Design the connector that joins two air bellows through a soft arch, and at the same time pins two links of a chain. A therapy glove holds 28, so 560,000 are needed a year.

Positions are along the air axis from the middle of the arch.

- The arch is soft rubber, 8 mm long, bored 10.3 mm. The eye of the neighbouring link stands inside it from -2 to 0 mm, with the same bore.
- A thin, soft bellows neck comes in from each side and ends 0.9 mm from the middle. It is 10 mm outside and 9.2 mm inside, and opens into the first fold 4.7 mm from the middle.
- In the last arch of a chain the front side has no bellows, but a blind 9 mm bore that ends at 7.3 mm.
- Air passes both ways, -60 to +100 kPa. Vacuum pulls each neck off with up to 10.5 N.
- No glue; necks must come off by hand for repair.

Both ends do the same job, so the piece is symmetrical and cannot be fitted the wrong way round. It is 14 mm long, which stays 0.3 mm short of the blind end.

A middle band of 10.9 mm is 0.6 mm tight in the arch and keeps the coupler in place. On each side a 9.8 mm shank stretches the neck by 0.6 mm, to 10.6 mm outside, and the 10.3 mm arch presses it down as a seal. A 10.6 mm barb starts 5 mm from the middle, just past the point where the neck opens, so the neck snaps behind it and resists the vacuum's pull. The barb tapers to 8.6 mm, which starts the 9.2 mm neck easily.

PP is stiff beside the soft neck and arch, and cheap to injection mould in this number. Two core pins meet in the middle of the 7 mm bore, which widens 0.6° toward each end so that they draw. About 1.4 mm of wall remains at the shank.

CAD program (FreeCAD, mm):

```python
"""Coupler."""

import math

import FreeCAD as App
import Part
from FreeCAD import Vector

SEAT_D = 10.3
SHANK_D, CATCH_D, CATCH_X, POINT_D, POINT_X = 9.8, 10.6, 5, 8.6, 7
BAND_D, BAND_L, COUPLER_BORE = 10.9, 1.4, 7
AIR_D, PIN_DRAFT = 1.6, 0.6
SHANK = [(0, BAND_D / 2), (BAND_L / 2, SEAT_D / 2), (BAND_L / 2, SHANK_D / 2), (CATCH_X, SHANK_D / 2), (CATCH_X, CATCH_D / 2), (POINT_X, POINT_D / 2), (POINT_X, 0)]


def air_way(x, run, d=AIR_D):
    """A bore that widens from x on."""
    end_r = d / 2 + run * math.tan(math.radians(PIN_DRAFT))
    return Part.makeCone(d / 2, end_r, run, Vector(x, 0, 0), Vector(1, 0, 0))


points = [Vector(x, y, 0) for x, y in [(0, 0), *SHANK, (0, 0)]]
profile = Part.Face(Part.makePolygon(points))
half = profile.revolve(Vector(0, 0, 0), Vector(1, 0, 0), 360)
half = half.cut(air_way(0, POINT_X, COUPLER_BORE))
coupler = half.fuse(half.mirror(Vector(0, 0, 0), Vector(1, 0, 0))).removeSplitter()

result = coupler
Part.show(result)
```
